- Keeps dust and hose water (IP65) out of a turning seam at a robot's shoulder, and covers the gap.
- The gap is 12 mm wide, between two flat end faces of 182 mm outside diameter. One is fixed. The other turns at up to 125°/s, a full turn each way.
- In the gap stands a fixed metal ring, 169 mm across and 11.6 wide, on which this part sits.
- Its outside should lie flush with the 182 mm faces.
- It can only be brought on over a neighbour of 182 mm, and a technician must be able to move it aside by hand to reach the metal ring.
- 1,200 a year.

It has to pass a 182 mm housing and then grip a 169 mm seat, so it must stretch: from its moulded 167.3 mm bore that is 182 / 167.3, or 9%. Moulded NBR does this easily and stands the grease under the moving lip.

On its seat it stays stretched by 1%, which holds it still while the housing turns. The same stretch brings the moulded 180.3 mm outside to about 182.

A solid ring filling the gap would drag over its whole face. So the body is only 8.8 mm wide, clear of both faces by 1.6 mm, and a lip on each side does the sealing. The lips are 1.2 mm thick, measured radially, and lean out at 45°. Free, they measure 13 mm across, so each bends 0.5 mm in the 12 mm gap. One rests on the fixed face; the other is greased and rubs at about 0.2 m/s. Tightness is to be tested.

The part in build123d (millimetres):

```python
"""Large seam ring."""

from build123d import *

STRETCH = 0.01  # rings and bands are drawn as moulded, so much under their seats; fitted, they stand flush


class Sizes:
    """A set of named sizes."""

    def __init__(self, **sizes):
        self.__dict__.update(sizes)


MAIN = Sizes(
    name="Main", shaft_bore=30, seal=(45, 52, 4), front_bearing=(45, 58, 7), rotor_seat=43, rear_bearing=(40, 52, 7), flats=38, ring_seat=37,
    hub_screw=(3, 12), hub_circle=38.5, hub_web=6, tube=(25, 22), tube_seal=(25, 32, 4), tube_bearing=(25, 32, 4), plate=5, boss=57,
    brake=(90, 20), brake_plates=(3, 3, 3), brake_circle=82, release_circle=70, brake_watts=20, ring_at=26.5, ring=(54, 5), reader_at=49,
    board_at=33, board_d=116, board_hole=33, board_flat=55, pillar=3, pillar_circle=98, upper_pillar=15, encoder=(48, 10), encoder_circle=41,
    sink_from=36, sink_width=60, sink_span=50, pad=42, notch=16, leads_at=49, socket_at=50, motor_at=31, thermistor_at=38,
    motor_plug=(8, 21, 20), phase_pitch=6.5, phase_pin=3.5, phase_wire=3.4, power_plug=(8.2, 15.6, 22), power_pitch=7.2, power_pin=4.5, wire=3.6)
BOARD = 1.6
LIP, LIP_HEIGHT, LIP_BEND = 1.2, 1.6, 0.5  # of a seam ring: each lip leans out at 45 degrees, and is drawn unbent
PILOT = 2


def joint_size(**sizes):
    """A joint's sizes, with the heights of its stack, from the output to the motor's rear."""
    j = Sizes(**sizes)
    j.neck = j.reducer - 1
    j.z_shoulder = -j.front - j.seam
    j.z_flange = j.z_shoulder + j.seam / 2
    j.z_spline = j.z_flange + j.flange
    j.z_bearing = j.z_spline + j.spline_width
    j.z_flex = j.z_bearing + j.bearing_width
    j.z_cartridge = j.z_flex + j.flex_flange
    j.z_seat = j.z_cartridge + j.cartridge_flange
    j.z_floor = j.z_seat - j.floor_drop  # of the motor's room
    j.z_stator = j.z_floor + 2 + j.end_turns
    j.z_rear = j.z_stator + j.stack + j.end_turns + 1 + PILOT
    j.z_encoder = j.z_rear + j.kit.board_at + BOARD + j.kit.upper_pillar
    return j


LARGE = joint_size(
    name="Large", kit=MAIN, r=91, front=99, seam=12, port=108, blend=12, rim=63,
    cap_top=117, cap_dome=10, cap_edge=16, cap_circle=160, cap_screws=6, cap_screw=3, cap_recess=8.5, cap_sink=6,
    throat=108, waist=137, lip=143, lip_root=3.7, pin=(8, 20), pin_depth=12, clamp_screw=(5, 25), clamp_at=78.5, clamp_seat=10, clamp_bore=9, slit=4,
    wall=5, screws=12, screw=6, dowel=(4, 12), bore=148, seat_ring=20, mount_screw=50, keep_screw=(4, 30), flange=12, flange_screw=35, cord=1.5,
    reducer=170, mount_circle=158, spline=135, spline_circle=122, spline_width=17, bearing_width=30, flex_flange=4, flex=102, ratio=160,
    cartridge=144, cartridge_flange=6, floor_drop=0, nose=61, plate_screw=4, stator=130, air_gap=84, stack=38, end_turns=8, slots=18)


def half_section(*corners):
    """The half section of a turned piece, from corners (diameter, z); a third number chamfers the corner, or rounds it if negative."""
    with BuildSketch(Plane.XZ) as section:
        with BuildLine():
            Polyline(*[(c[0] / 2, c[1]) for c in corners], close=True)
        make_face()
        for d, z, size in (c for c in corners if len(c) == 3):
            corner = section.vertices().sort_by_distance((d / 2, z, 0))[0]
            chamfer(corner, size) if size > 0 else fillet(corner, -size)
    return section.sketch


def as_moulded(*diameters):
    return [d - round(STRETCH * min(diameters), 1) for d in diameters]


j = LARGE

outside, bore = as_moulded(2 * j.r, j.neck)
root = outside - 2 * (LIP_HEIGHT + LIP_BEND)
side = [(bore, LIP_HEIGHT), (root - 2 * LIP, LIP_HEIGHT), (outside - 2 * LIP, -LIP_BEND), (outside, -LIP_BEND), (root, LIP_HEIGHT, -0.3), (outside, LIP_HEIGHT)]
with BuildPart() as part:
    revolve(half_section(*side, *[(d, j.seam - z, *edge) for d, z, *edge in side[::-1]]), Axis.Z)

result = part.part
```
